- A corner plate on the front of an operator station, one on the left and one on the right; 200 a year.
- It bridges the joint between a side plate and the apron above it, which lie in one plane, and covers their outer edge.
- Datum: the side plate's lower outer corner. The joint is 425 up, the apron's top 558 up.
- M5 threads, as distance inward and height: 13/20 in the side plate; 13/435, 13/457, 98/435, 120/435 and 18/542 in the apron.
- Keep clear of a screw head, 9.5 across, at 120/401, and of a door hinge that begins 112 inward and ends 356 up.
- Both plates are already screwed to the frame, so it carries little load.
- Operators brush past it.

With both plates held by the frame, thin sheet is enough: 1.5 mm DC01, laser cut flat, deburred and powder coated.

The outline follows the six threads. A strip runs up the full 558 mm of the outer edge, 26 wide at the bottom. It widens toward the joint, where a point reaches 132 inward to take the two inner apron screws, then narrows to 48 at the top. The slanted edge below that point passes the neighbouring screw head with almost 4 mm to spare and stays well above the hinge.

The outer side stands 4 mm beyond the plates and hides their edges. Corners that an operator can brush have 3 or 6 mm radii. The laser leaves the edges sharp, so they are rounded by about 0.3 mm on both faces before coating: either face can be the front.

All holes are plain 5.5 mm, with no countersinks or bends. The same piece turned over therefore fits the other side, which leaves one part to cut for both.

The part in build123d (millimetres):

```python
"""Gusset, as it lies on the right side seen from the front. X runs outward from the station's middle, Y up from the floor and Z forward from the plates' face; the brief's datum is at X 510, Y 175."""

import math
from typing import NamedTuple
from build123d import *

class Panel(NamedTuple):
    """A flat face of a sheet piece. holes: (x, y, d) or outlines; flanges: (point on its edge, heading, angle, Panel), whose y runs outward."""
    corners: list
    holes: list = ()
    flanges: list = ()


class Sheet(NamedTuple):
    t: float  # also the bends' inner radius
    panel: Panel
    taps: tuple = ()


def rect(u0, u1, v0, v1, r=0):
    return [(u0, v0, r), (u1, v0, r), (u1, v1, r), (u0, v1, r)]


def rounds(points, d):
    return [(*p, d) for p in points]


PITCH = {3: 0.5, 4: 0.7, 5: 0.8, 6: 1, 8: 1.25, 10: 1.5, 12: 1.75, 16: 2, 32: 1.5}
CLEAR = {3: 3.4, 4: 4.5, 5: 5.5, 6: 6.6, 8: 9, 10: 11, 12: 13.5, 16: 18}
HALF = 510
SILL = 737
SKIRT_Z = 175
GUSSET_SCREWS = [(497, 195), (497, 610), (497, 632), (390, 610), (412, 610), (492, 717)]
GUSSET = Sheet(1.5, Panel([(488, SKIRT_Z, 3), (HALF + 4, SKIRT_Z, 3), (HALF + 4, SILL - 4, 3), (466, SILL - 4, 3), (378, 618, 6), (378, 601, 6), (420, 558, 6)], rounds(GUSSET_SCREWS, CLEAR[5])))
SKETCH_PLANE = {"X": Plane.YZ, "Y": Plane.XZ, "Z": Plane.XY}


def spot(axis, level, point=(0, 0)):
    place = list(point[:2])
    place.insert("XYZ".index(axis[-1]), level)
    return Vector(*place)


def outward(way):
    return spot(way, -1 if way[0] == "-" else 1)


def outline(corners):
    """A face from corners (u, v) or (u, v, radius)."""
    if isinstance(corners, Face):
        return corners
    turns = []
    for before, corner, after in zip(corners[-1:] + corners[:-1], corners, corners[1:] + corners[:1]):
        here, r = Vector(*corner[:2]), corner[2] if len(corner) > 2 else 0
        a, b = (Vector(*before[:2]) - here).normalized(), (Vector(*after[:2]) - here).normalized()
        half = math.radians(a.get_angle(b)) / 2
        turns.append([here + a * (r / math.tan(half)), here + (a + b).normalized() * (r / math.sin(half) - r), here + b * (r / math.tan(half))] if r else [here])
    return joined(turns)


def joined(turns):
    edges = []
    for turn, following in zip(turns, turns[1:] + turns[:1]):
        if len(turn) == 3:
            edges.append(Edge.make_three_point_arc(*turn))
        if (following[0] - turn[-1]).length > 1e-6:
            edges.append(Edge.make_line(turn[-1], following[0]))
    return Face(Wire(edges))


def sketched(axis, level, shape):
    return Pos(spot(axis, level)) * (SKETCH_PLANE[axis] * outline(shape))


def drill(*patterns):
    for h in patterns:
        steps = [(h.d, h.depth), *([h.sink] if h.sink else [])]
        if h.kind == "tapped":
            steps.append((h.d - PITCH[h.d], h.passage or h.depth + 2 * PITCH[h.d]))
        if h.kind == "reamed":
            steps.append((h.d - 0.2, h.depth + 1))
        for d, depth in (step for step in steps if step[1]):
            add([Solid.make_cylinder(d / 2, depth, Plane(spot(h.way, h.at, p), z_dir=-outward(h.way))) for p in h.points], mode=Mode.SUBTRACT)
        for p in h.points * bool(h.passage):  # the drill's point
            add(Solid.make_cone(d / 2, 0, 0.3 * d, Plane(spot(h.way, h.at, p) - outward(h.way) * h.passage, z_dir=-outward(h.way))), mode=Mode.SUBTRACT)


def fold(panel, t, place):
    add(place * Solid.extrude(outline(panel.corners), (0, 0, t)))
    for at, way, angle, flange in panel.flanges:
        edge, height = place * Pos(*at) * Rot(0, 0, way - 90), 2 * t if angle > 0 else -t
        root = [c[0] for c in flange.corners if c[1] == 0]
        add(edge * Solid.revolve(sketched("Y", 0, rect(min(root), max(root), 0, t)), abs(angle), Axis((0, 0, height), (angle, 0, 0))))
        fold(flange, t, edge * Pos(0, 0, height) * Rot(angle, 0, 0) * Pos(0, 0, -height))
    if panel.holes:
        add([place * (Solid.extrude(outline(h), (0, 0, t)) if isinstance(h, list) else Pos(*h[:2]) * Solid.make_cylinder(h[2] / 2, t)) for h in panel.holes], mode=Mode.SUBTRACT)


sheet = GUSSET

with BuildPart() as piece:
    fold(sheet.panel, sheet.t, Location())
    drill(*sheet.taps)

result = piece.part
```
